Seal a domed plastic cap to the painted aluminium housing of a robot's elbow, against wet cleaning to IP67 at 0 to 40 °C. The cap comes off for service.

All radii are from the cap's centre.
- Housing: flat face from R70.5 to R84.4 mm.
- Cap: rim 2.6 mm wide, its outer edge at R84.0. Four screw bosses of R5.3 stand at R77, at 0, 90, 180 and 270°.
- Under each boss a Ø6 mm foot, 1.35 mm tall, rests on the housing and sets the gap.
- Earth screws with Ø7 mm heads stand on the housing's face at R72.5, at 45 and 135°, and must stay bare.
- The cap is thin, so the seal must yield to a light press.
- 1,500 a year.

A thin cap on four screws cannot squeeze solid rubber evenly between them, so the gasket is closed-cell EPDM foam, 2 mm thick. The feet stop the cap at 1.35 mm, which presses the foam by about a third.

Its outer edge follows the cap's rim at R84. The band is 6 mm wide: it covers the 2.6 mm rim with room for misplacement, and its inner edge at R78 stays 2 mm clear of the earth screws' heads. Covering the whole face would bury them.

At each cap screw a lug of R6.5 mm widens the band, so that foam also lies under the boss and seals round the screw. The lugs just reach the edge of the housing's opening. Their Ø6.4 mm holes let the feet through with 0.2 mm all round. The shape is flat, so a steel-rule die cuts it from sheet in one stroke.

The model, in build123d:

```python
"""Elbow gasket."""

from collections import namedtuple
from dataclasses import dataclass, replace
from math import cos, radians, sin, sqrt
from build123d import *

LEAD = 0.5  # lead-in chamfers
BEARING_W = 7
SPIGOT_L = 2
OUTPUT_SEAL_W = 4
SHIELD_T = 10
ENCODER_L = 12
TUBE_WALL = 0.5
SEAM = 1
SPOKE_L = 8.5


@dataclass(frozen=True)
class Drive:
    size: int  # of the strain wave gear
    ratio: int
    watts: int
    amps: float
    brake_nm: float
    screw: int
    count: int  # of the sensor's spokes, and of the screws in its rim
    gear_d: float
    gear_pcd: float
    ring_l: float
    gear_l: float
    spline_d: float
    spline_pcd: float
    cup_d: float
    cam_l: float
    flange_t: float
    can_d: float
    stator_d: float
    rotor_d: float
    stack_l: float
    coil_l: float
    shaft_d: float
    shaft_bore: float
    tube_d: float
    brake_d: float
    brake_l: float
    encoder_d: float
    hub_t: float
    rim_t: float
    sleeve_l: float  # how deep the seat lies in its link
    seat_t: float
    clip: tuple  # DIN 471: thickness, depth of its groove
    output_seal: tuple  # shaft and bore
    socket: tuple  # of the motor: width, height

    bearing_d = property(lambda s: s.shaft_d + 12)
    end_d = property(lambda s: s.shaft_d - 2)
    rotor_bore = property(lambda s: s.shaft_d + 3)
    spigot_d = property(lambda s: s.cup_d + 5)
    hub_pilot = property(lambda s: s.cup_d + 1)
    cord = property(lambda s: 1 if s.size < 25 else 1.5)
    o_rings = property(lambda s: {"Housing": s.spline_d + 5, "Hub": s.cup_d + 4})  # their bores, inside the two bolt circles
    brake_pilot = property(lambda s: s.bearing_d - 6)
    encoder_pilot = property(lambda s: s.end_d + 16)
    tube_bore = property(lambda s: s.tube_d - 2 * TUBE_WALL)
    socket_r = property(lambda s: (s.brake_d + s.socket[1] + 1) / 2)  # the motor's socket stands outside the brake
    notch_r = property(lambda s: min(s.stator_d / 2 - 7, s.brake_d / 2))
    can_l = property(lambda s: s.stack_l + 2 * s.coil_l + 6)
    stack_z = property(lambda s: -s.coil_l - 2)
    rear_bearing_z = property(lambda s: -s.can_l + SPIGOT_L - LEAD - BEARING_W)
    shield_z = property(lambda s: -s.can_l - SHIELD_T)
    brake_z = property(lambda s: s.shield_z - s.brake_l)
    rear_z = property(lambda s: s.brake_z - ENCODER_L)
    output_z = property(lambda s: s.flange_t + s.gear_l)
    clip_z = property(lambda s: s.output_z - 6)
    cam_z = property(lambda s: s.clip_z - s.cam_l - 0.1)
    output_seal_z = property(lambda s: s.output_z - SPIGOT_L + OUTPUT_SEAL_W)
    hub_z = property(lambda s: s.output_z + s.hub_t)
    link_z = property(lambda s: s.output_z + s.rim_t)
    skirt_l = property(lambda s: s.link_z - s.sleeve_l - SEAM)


LARGE = Drive(size=32, ratio=160, watts=750, amps=4.4, brake_nm=3.2, screw=5, count=12,
              gear_d=142, gear_pcd=132, ring_l=26, gear_l=44, spline_d=110, spline_pcd=100, cup_d=81, cam_l=16,
              flange_t=8, can_d=116, stator_d=100, rotor_d=58, stack_l=25, coil_l=6, shaft_d=35, shaft_bore=25, tube_d=22,
              brake_d=88, brake_l=20, encoder_d=62, hub_t=12, rim_t=14, sleeve_l=38, seat_t=13, clip=(1.5, 0.85), output_seal=(30, 40), socket=(16, 9))
MEDIUM = Drive(size=25, ratio=160, watts=400, amps=2.5, brake_nm=1.3, screw=4, count=12,
               gear_d=110, gear_pcd=102, ring_l=22, gear_l=37, spline_d=85, spline_pcd=77, cup_d=63, cam_l=13,
               flange_t=7, can_d=90, stator_d=76, rotor_d=44, stack_l=20, coil_l=5, shaft_d=25, shaft_bore=18, tube_d=16,
               brake_d=70, brake_l=18, encoder_d=54, hub_t=10, rim_t=12, sleeve_l=33, seat_t=10, clip=(1.2, 0.5), output_seal=(21, 29), socket=(12.5, 6))
SMALL = Drive(size=17, ratio=120, watts=150, amps=1.2, brake_nm=0.5, screw=3, count=8,
              gear_d=80, gear_pcd=74, ring_l=17, gear_l=32, spline_d=60, spline_pcd=54, cup_d=43, cam_l=10,
              flange_t=7, can_d=66, stator_d=53, rotor_d=32, stack_l=14, coil_l=3, shaft_d=20, shaft_bore=14, tube_d=12,
              brake_d=51, brake_l=14, encoder_d=48, hub_t=7, rim_t=9, sleeve_l=24, seat_t=7, clip=(1.2, 0.5), output_seal=(16, 24), socket=(12.5, 6))
HEAVY = replace(LARGE, size=40, watts=1000, amps=5.8, screw=6, gear_d=170, gear_pcd=158, ring_l=33, gear_l=53, spline_d=135, spline_pcd=122, cup_d=102, cam_l=18,
                can_d=130, stator_d=115, rotor_d=68, sleeve_l=39, seat_t=16)
LIGHT = replace(MEDIUM, size=20, ratio=120, watts=200, amps=1.5, brake_nm=0.62, screw=3, count=8, gear_d=90, gear_pcd=84, ring_l=19, gear_l=34, spline_d=70, spline_pcd=62, cup_d=51, cam_l=11,
                can_d=74, stator_d=60, rotor_d=38, stack_l=16, coil_l=4, brake_d=56, brake_l=15, sleeve_l=27, seat_t=9)


@dataclass(frozen=True)
class ArmJoint:
    name: str
    drive: Drive
    neck_d: float  # outside, at the seam
    seal_d: float  # the V-ring's seat: pressed, the lip runs 3.5 to 3.8 further out, over 2 inside the next link's cast edge
    sleeve_bore: float
    sensor_d: float
    rim_pcd: float
    rim_screw: int
    closed_at: str  # the screws that go in last: at the drive's "seat", from the motor's side, or in the sensor's "hub" or "rim", from the next link's side
    rated: float  # N m: within the motor's 3,000 rpm rating x ratio x 0.75, and the gear's limit for average torque
    peak: float  # N m: the controller's limit
    speed: float
    spoke_t: float  # for about 0.8 mV/V at 500 N m on J1 and J2, 250 on J3 and 60 on the wrist

    from_rear = property(lambda s: s.closed_at == "seat")
    tapped_link = property(lambda s: s.closed_at != "rim")  # the rim's screws go through the sensor into the link
    rim_r = property(lambda s: s.rim_pcd / 2 - 4.5)
    hub_r = property(lambda s: s.rim_r - SPOKE_L)
    relief = property(lambda s: LEAD if 2 * s.hub_r < s.drive.spline_d else 0)  # spokes that overhang the gear are relieved, and the rim with them
    spoke_z = property(lambda s: s.drive.output_z + s.relief)
    opening_r = property(lambda s: s.rim_pcd / 2 - 2 * s.rim_screw + 1)


J1 = ArmJoint("J1", LARGE, neck_d=170, seal_d=158, sleeve_bore=152, sensor_d=160, rim_pcd=151, rim_screw=5, closed_at="seat", rated=280, peak=370, speed=130, spoke_t=2.4)
J2 = ArmJoint("J2", HEAVY, neck_d=186, seal_d=174, sleeve_bore=171, sensor_d=172, rim_pcd=158, rim_screw=5, closed_at="hub", rated=380, peak=415, speed=130, spoke_t=2.4)
J3 = ArmJoint("J3", MEDIUM, neck_d=136, seal_d=124, sleeve_bore=120, sensor_d=126, rim_pcd=118, rim_screw=4, closed_at="seat", rated=140, peak=160, speed=180, spoke_t=2)
J4 = ArmJoint("J4", LIGHT, neck_d=124, seal_d=112, sleeve_bore=108, sensor_d=114, rim_pcd=106, rim_screw=4, closed_at="rim", rated=37, peak=41, speed=180, spoke_t=1.4)
J5 = ArmJoint("J5", SMALL, neck_d=102, seal_d=90, sleeve_bore=86, sensor_d=92, rim_pcd=86, rim_screw=3, closed_at="seat", rated=31, peak=33, speed=250, spoke_t=1.8)
J6 = ArmJoint("J6", replace(SMALL, sleeve_l=30), neck_d=96, seal_d=87.5, sleeve_bore=82, sensor_d=92, rim_pcd=86, rim_screw=3, closed_at="rim", rated=28, peak=31, speed=250, spoke_t=J5.spoke_t)
Ball = namedtuple("Ball", "radius rise wall blend cap_at carried_by reach_y carries reach_z")
TURRET = Ball(radius=105, rise=0, wall=7, blend=64, cap_at=36, carried_by=J1, reach_y=112, carries=J2, reach_z=130)
ELBOW = Ball(radius=88, rise=0, wall=6, blend=57, cap_at=25, carried_by=J3, reach_y=94, carries=J4, reach_z=96)
WRIST = Ball(radius=77, rise=28, wall=5, blend=57, cap_at=20, carried_by=J5, reach_y=84, carries=J6, reach_z=115)
Dome = namedtuple("Dome", "across along cut knuckle", defaults=[None])
CAP_INSET = 7
CAP_FOOT_D = 6
LUG_R = 6.5
SPONGE_T, CAP_GAP, GASKET_W = 2, 1.35, 6  # foam under the caps
DOMES = {"Turret": Dome(TURRET.radius, TURRET.radius, TURRET.cap_at + CAP_GAP),
         "Elbow": Dome(ELBOW.radius, ELBOW.radius, ELBOW.cap_at + CAP_GAP),
         "Wrist": Dome(WRIST.radius, WRIST.radius, WRIST.cap_at + CAP_GAP),
         "Shoulder side": Dome(78, 38, 13, 28), "Elbow side": Dome(64, 36, 6, 28), "Wrist side": Dome(51.5, 33, 4.5, 22)}


def polar(radius, angle):
    return radius * cos(radians(angle)), radius * sin(radians(angle))


def bolt_circle(pcd, count, phase=0.5):
    """phase: where the first hole lies, in pitches."""
    return [polar(pcd / 2, (k + phase) * 360 / count) for k in range(count)]


def rim_radius(dome):
    edge = dome.knuckle or dome.across
    return dome.across - edge + sqrt(edge ** 2 - dome.cut ** 2)


def cap_spots(dome):
    return bolt_circle(round(2 * (rim_radius(dome) - CAP_INSET)), 4, 0)


name = "Elbow"

dome = DOMES[name]
with BuildPart() as gasket:
    with BuildSketch():
        Circle(rim_radius(dome))
        Circle(rim_radius(dome) - GASKET_W, mode=Mode.SUBTRACT)
        with Locations(*cap_spots(dome)):
            Circle(LUG_R)
            Circle(CAP_FOOT_D / 2 + 0.2, mode=Mode.SUBTRACT)
    extrude(amount=SPONGE_T)

result = gasket.part
```
